- Hinged lid of a switch box that also carries the moving contacts; 3,000 a year, dry rooms.
- Datum: middle of the box's hinge end, at its rim. The box is 340 x 186 mm outside, and the rim stops the lid.
- Hinge pins, 4 mm, lie at x −2.25, 3.75 mm above the rim. The box's knuckles fill y ±47.6 to ±67.6.
- A contact carrier hangs below from M4 threads at x 211, y ±28.
- A handle is fixed on top at x 250 and is pulled with up to 200 N.
- A fixed tab, 2.5 x 19 mm, comes up through the lid at x 336 to 338.5. A latch plate 2.5 mm thick swings through it on the centre line, between x 313 and 338. The latch's bracket stands on top and reaches x 345.3.
- An M5 earth post, clinched into the lid, hangs below at x 22, y 50.

Since the lid is pulled by its handle and held by a latch at the far end, it needs stiff edges more than thick sheet. It is 1.5 mm DC01, laser cut and folded, with lips 13.5 mm deep on both sides and the free end. These also overlap the box, with 3 mm of clearance a side.

The flat runs to x 346, which supports the whole foot of the latch bracket. At the hinge end two 20 mm knuckles are curled from the sheet, outside the box's own and close to the stiff side lips. Their 4.5 mm bore on a 4 mm pin lets the lid settle on the rim.

The tab has a slot of 6 x 22 mm, wide enough for it to pass as the lid swings. The latch's slot is 25 x 3.5 mm, and its end stops the lifted latch. Holes of 7.1 mm take clinched standoffs for the carrier.

The part in FreeCAD (millimetres):

```python
"""Cover. Drawn shut, with its underside at z = 0."""

import FreeCAD as App
import Part
from FreeCAD import Vector
from math import cos, radians, sin, tan

LENGTH, WIDTH, HEIGHT = 340, 186, 95
SHEET = 1.5
PLATE = 2.5
RELIEF = 3
M5 = 5
PLAY = 0.4
STANDOFF = 7.1
COVER_STUD = (22, 50, 0)
PITCH = 56
BETWEEN = (-PITCH / 2, PITCH / 2)
CATCH_W = 19
CATCH_X = LENGTH - SHEET - PLATE
CURL = 2.25  # the play lets the cover seat, and the fixed contacts centre the moving ones
HINGE_X = -CURL
HINGE_Y, KNUCKLE_W, KNUCKLE_ROOT = 68, 20, 5  # the cover's knuckles stand outside the box's, near its stiff lips
COVER_END, LIP, LIP_START = 346, 12, 3
CATCH_SLOT, CATCH_SLOT_X = (6, CATCH_W + 3), CATCH_X + PLATE / 2 + PLAY
LATCH_TURN = 6
LATCH_AT = Vector(CATCH_X + PLATE / 2, 124, 0)
LATCH_BACK = -21
LATCH_UP = LATCH_AT.y - HEIGHT - SHEET
LATCH_SLOT_X = LATCH_AT.x + LATCH_BACK / cos(radians(LATCH_TURN)) - (LATCH_UP + SHEET) * tan(radians(LATCH_TURN))
LATCH_SLOT = (25, PLATE + 1)


def bent(t, first, straight, out):
    """Section of a strip that starts along out, lies on z = 0 and is bent down at its end."""
    def at(u, z):
        return out * u + Vector(0, 0, z)

    def bend(r):
        c = r * sin(radians(45))
        return Part.Arc(at(first, r - t), at(first + c, c - t), at(first + r, -t)).toShape()

    end = -t - straight
    return Part.Face(Part.Wire([
        Part.makeLine(at(0, 0), at(first, 0)),
        bend(t),
        Part.makeLine(at(first + t, -t), at(first + t, end)),
        Part.makeLine(at(first + t, end), at(first + 2 * t, end)),
        Part.makeLine(at(first + 2 * t, end), at(first + 2 * t, -t)),
        bend(2 * t),
        Part.makeLine(at(first, t), at(0, t)),
        Part.makeLine(at(0, t), at(0, 0)),
    ]))


def knuckle(y):
    """Three quarters of a curl round the hinge pin, open toward +x, -z, with its root in the sheet."""
    def at(x, z):
        return Vector(HINGE_X + x, y, z)

    r = CURL + SHEET  # also the height of the pin's axis
    c, d = r * sin(radians(45)), CURL * sin(radians(45))
    section = Part.Face(Part.Wire([
        Part.makeLine(at(KNUCKLE_ROOT, 0), at(0, 0)),
        Part.Arc(at(0, 0), at(-c, r + c), at(r, r)).toShape(),
        Part.makeLine(at(r, r), at(CURL, r)),
        Part.Arc(at(CURL, r), at(-d, r + d), at(0, SHEET)).toShape(),
        Part.makeLine(at(0, SHEET), at(KNUCKLE_ROOT, SHEET)),
        Part.makeLine(at(KNUCKLE_ROOT, SHEET), at(KNUCKLE_ROOT, 0)),
    ]))
    return section.extrude(Vector(0, KNUCKLE_W, 0))


def slot(x, y, length, width):
    """Cutter through the sheet, centred on x, y."""
    return Part.makeBox(length, width, SHEET, Vector(x - length / 2, y - width / 2, 0))


t = SHEET
sides = []
for out in (Vector(0, 1, 0), Vector(0, -1, 0)):
    side = bent(t, WIDTH / 2 + t, LIP, out).extrude(Vector(COVER_END - t - LIP_START, 0, 0))
    sides.append(side.translated(Vector(LIP_START, 0, 0)))
end = bent(t, COVER_END, LIP, Vector(1, 0, 0)).extrude(Vector(0, WIDTH, 0))
cover = end.translated(Vector(0, -WIDTH / 2, 0)).multiFuse(sides).removeSplitter()

# a notch for each of the box's knuckles, and its own two beside them
notch_y = HINGE_Y - (KNUCKLE_W + RELIEF) / 2
for y in (-notch_y, notch_y):
    cover = cover.cut(slot(HINGE_X, y, 2 * KNUCKLE_ROOT, KNUCKLE_W + RELIEF))
cover = cover.multiFuse([knuckle(HINGE_Y), knuckle(-HINGE_Y - KNUCKLE_W)]).removeSplitter()

cover = cover.cut(slot(CATCH_SLOT_X, 0, *CATCH_SLOT))
for y in BETWEEN:
    cover = cover.cut(Part.makeCylinder(STANDOFF / 2, t, Vector(CARRIER_X, y, 0) if False else Vector(211, y, 0)))
cover = cover.cut(Part.makeCylinder(M5 / 2, t, Vector(*COVER_STUD)))
# its end stops the lifted latch
cover = cover.cut(slot(LATCH_SLOT_X + LATCH_SLOT[0] / 2, 0, *LATCH_SLOT))

result = cover.removeSplitter()
Part.show(result)
```
